In a pneumatic swing drive this shaft carries two plastic vanes and turns the customer's load by ±45°. Datum: mounting face, Z forward, Y up; mm.

- Load: spigot 4 g7, Z 3 to 13, 3.5 over a flat on top.
- Front bearing: bore 5, Z 2 to −3, inner ring 6.6 across. The shaft is inserted through it from the front.
- Rear bearing: bore 4, Z −28 to −32; behind it a 0.1 to 0.6 shim and a standard 0.4 retaining ring, all ahead of Z −33.7.
- Vane hubs: Z −6.4 to −26.1, pushed on from the rear, blades down, no play, one position only. Their bores will be cut to suit the shaft.
- Loose spacer, bore 4.9, from the front bearing to the first hub.
- Forces: 15 N radial at Z 8; 10 N axial; 101 N sideways from each vane at Z −10.7 and −21.8; 1.5 N·m stop blow.
- Damp air. 1,500 a year.

Bending and twist together load the middle of the shaft. The vanes and the spigot load give about 1,040 N·mm at the first vane, which is 200 MPa on a 3.75 mm core. The stop blow of 1.5 N·m adds at most 145 MPa of shear there, and √(200² + 3 × 145²) makes about 320 MPa. Stainless steel 420, hardened to 48 HRC, carries that and resists damp air.

The shaft is turned from bar, then hobbed, milled, hardened and ground. A 14-tooth involute spline, module 0.3, drives the hubs by a press on its flanks, so there is no play when new. At 4.8 mm over its tips it passes the 5 mm bearing. Waists of 3.7 mm at both ends let the hob run out. One flat along the spline fixes the vanes' position. It faces the same way as the spigot's flat, so both are milled in one set-up.

An 8 mm collar, 0.8 mm thick, steps down to 6.4 mm and bears on the front inner ring only. The journals, 4.995 and 3.995 mm, slide through the bearings. A 3.8 mm groove takes the retaining ring.

The part in CadQuery (millimetres):

```python
"""Shaft. Hardened to 48 HRC. Origin in the plane of the mounting face."""

import math
import cadquery as cq

HOLE_EDGE = 0.1
LEAD_IN = 0.3
TOOL_R = 0.2
FLANGE_L = 9.8
BOSS_L = 2
MIDDLE_L = 12.9
REAR_L = 11
FRONT_BEARING = (5, 11, 5, 6.6, 8.8, 10)  # 685-2RS
REAR_BEARING = (4, 9, 4, 5.2, 7.4, 8.2)  # 684-2RS
JOURNAL_FIT = 0.005
FRONT_JOURNAL_D, REAR_JOURNAL_D = FRONT_BEARING[0] - JOURNAL_FIT, REAR_BEARING[0] - JOURNAL_FIT
REAR_SEAT_L = 5.7
SPIGOT_D, SPIGOT_L, SPIGOT_FLAT, SPIGOT_EDGE = 4, 10, 3.5, 0.25
SPIGOT_FIT = 0.01  # spigot 4 g7
COLLAR_D, COLLAR_L, COLLAR_FRONT = 8, 0.8, 3
UNDERCUT, UNDERCUT_L, UNDERCUT_RAMP = 0.12, 0.6, 0.4
SHOULDER_D = 6.4
JOURNAL_L = 4.5
SHAFT_BACK, CENTRE_D = 33.6, 1.6
GROOVE_D, GROOVE_W = 3.8, 0.5  # DIN 471 for a 4 mm shaft
CLIP_T = 0.4
SHIM_T = 0.3
MODULE, TEETH, PRESSURE_ANGLE, SHIFT = 0.3, 14, 25, 0.5
KEY_D, KEY_FLAT, KEY_FROM, KEY_END = 4.8, 2.1, 5.75, 26.6
WAIST_D, FRONT_WAIST_L, REAR_WAIST_L = 3.7, 1.35, 0.7  # room for the hob to run out
KEY_ROOT_D = MODULE * (TEETH - 2.5 + 2 * SHIFT)
KEY_TOOTH = MODULE * (math.pi / 2 + 2 * SHIFT * math.tan(math.radians(PRESSURE_ANGLE)))
REAR_Z = -FLANGE_L - MIDDLE_L
BACK_Z = REAR_Z - REAR_L
REAR_BEARING_Z = BACK_Z + REAR_SEAT_L - REAR_BEARING[2] / 2
SHIM_Z = REAR_BEARING_Z - REAR_BEARING[2] / 2 - SHIM_T
CLIP_Z = SHIM_Z - CLIP_T
GROOVE_Z = CLIP_Z - (GROOVE_W - CLIP_T) / 2
TIP_Z = COLLAR_FRONT + SPIGOT_L


def polar(diameter, angle):
    return (diameter / 2 * math.cos(math.radians(angle)), diameter / 2 * math.sin(math.radians(angle)))


def rims(part, diameter, z):
    """The round edges of that diameter, at height z."""
    return part.edges("%CIRCLE").filter(
        lambda e: abs(2 * e.radius() - diameter) < 1e-4 and abs(e.Center().z - z) < 1e-4
    )


def spline_outline(root_d, thickness):
    """Involute teeth, so thick on the pitch circle, the first toward +X; their round tips are the hubs' fillets"""
    pitch_d = MODULE * TEETH
    base_d = pitch_d * math.cos(math.radians(PRESSURE_ANGLE))

    def involute(diameter):
        angle = math.acos(min(base_d / diameter, 1))
        return math.tan(angle) - angle

    flank = [
        (d, math.degrees(thickness / pitch_d + involute(pitch_d) - involute(d)))
        for d in (root_d, pitch_d, KEY_D)
    ]
    step = 360 / TEETH
    outline = cq.Workplane("XY", origin=(0, 0, -KEY_FROM)).moveTo(*polar(root_d, -flank[0][1]))
    for i in range(TEETH):
        turn = i * step
        rising = [polar(d, turn - a) for d, a in flank]
        falling = [polar(d, turn + a) for d, a in flank]
        outline = (
            outline.threePointArc(rising[1], rising[2])
            .tangentArcPoint(falling[2], relative=False)
            .threePointArc(falling[1], falling[0])
            .threePointArc(polar(root_d, turn + step / 2), polar(root_d, turn + step - flank[0][1]))
        )
    return outline.close()


spigot, front, rear = (SPIGOT_D - SPIGOT_FIT) / 2, FRONT_JOURNAL_D / 2, REAR_JOURNAL_D / 2
collar_back, tooth_edge = COLLAR_FRONT - COLLAR_L, (KEY_D - WAIST_D) / 2
part = (
    cq.Workplane("XZ")
    .polyline(
        [
            (0, -SHAFT_BACK + CENTRE_D / 2 / math.tan(math.radians(30))),
            (CENTRE_D / 2, -SHAFT_BACK),
            (rear, -SHAFT_BACK),
            (rear, -KEY_END - 2 * REAR_WAIST_L),
            (WAIST_D / 2, -KEY_END - REAR_WAIST_L),
            (WAIST_D / 2, -KEY_END),
            (KEY_D / 2, tooth_edge - KEY_END),
            (KEY_D / 2, -tooth_edge - KEY_FROM),
            (WAIST_D / 2, -KEY_FROM),
            (WAIST_D / 2, FRONT_WAIST_L - KEY_FROM),
            (front, BOSS_L - JOURNAL_L),
            (front, BOSS_L - UNDERCUT_L - UNDERCUT_RAMP),
            (front - UNDERCUT, BOSS_L - UNDERCUT_L),
            (front - UNDERCUT, BOSS_L),
            (SHOULDER_D / 2, BOSS_L),
            (SHOULDER_D / 2, collar_back),
            (COLLAR_D / 2, collar_back),
            (COLLAR_D / 2, COLLAR_FRONT),
            (spigot - UNDERCUT, COLLAR_FRONT),
            (spigot - UNDERCUT, COLLAR_FRONT + UNDERCUT_L),
            (spigot, COLLAR_FRONT + UNDERCUT_L + UNDERCUT_RAMP),
            (spigot, TIP_Z),
            (0, TIP_Z),
        ]
    )
    .close()
    .revolve(360, (0, 0, 0), (0, 1, 0))
)
part = rims(part, 2 * spigot, TIP_Z).chamfer(SPIGOT_EDGE)
part = rims(part, 2 * rear, -SHAFT_BACK).chamfer(LEAD_IN)
part = rims(part, COLLAR_D, COLLAR_FRONT).chamfer(HOLE_EDGE)
part = (
    rims(part, 2 * (spigot - UNDERCUT), COLLAR_FRONT)
    .add(rims(part, 2 * (front - UNDERCUT), BOSS_L))
    .fillet(TOOL_R)
)

# Retaining ring groove
part = part.cut(
    cq.Workplane("XY", origin=(0, 0, GROOVE_Z)).circle(KEY_D / 2).circle(GROOVE_D / 2).extrude(GROOVE_W)
)

# The spigot's flat points away from the blades
part = part.cut(
    cq.Workplane("XY", origin=(0, 0, COLLAR_FRONT))
    .center(0, SPIGOT_FLAT)
    .rect(COLLAR_D, SPIGOT_D)
    .extrude(SPIGOT_L)
)

# The spline that carries both vanes
spline = spline_outline(KEY_ROOT_D, KEY_TOOTH).extrude(KEY_FROM - KEY_END)
part = part.cut(
    cq.Workplane("XY", origin=(0, 0, -KEY_FROM)).circle(KEY_D).extrude(KEY_FROM - KEY_END).cut(spline)
)

# Its flat runs from end to end
part = part.cut(
    cq.Workplane("XY", origin=(0, 0, -KEY_FROM))
    .center(0, KEY_FLAT + KEY_D / 2)
    .rect(KEY_D, KEY_D)
    .extrude(KEY_FROM - KEY_END)
)

result = part
```
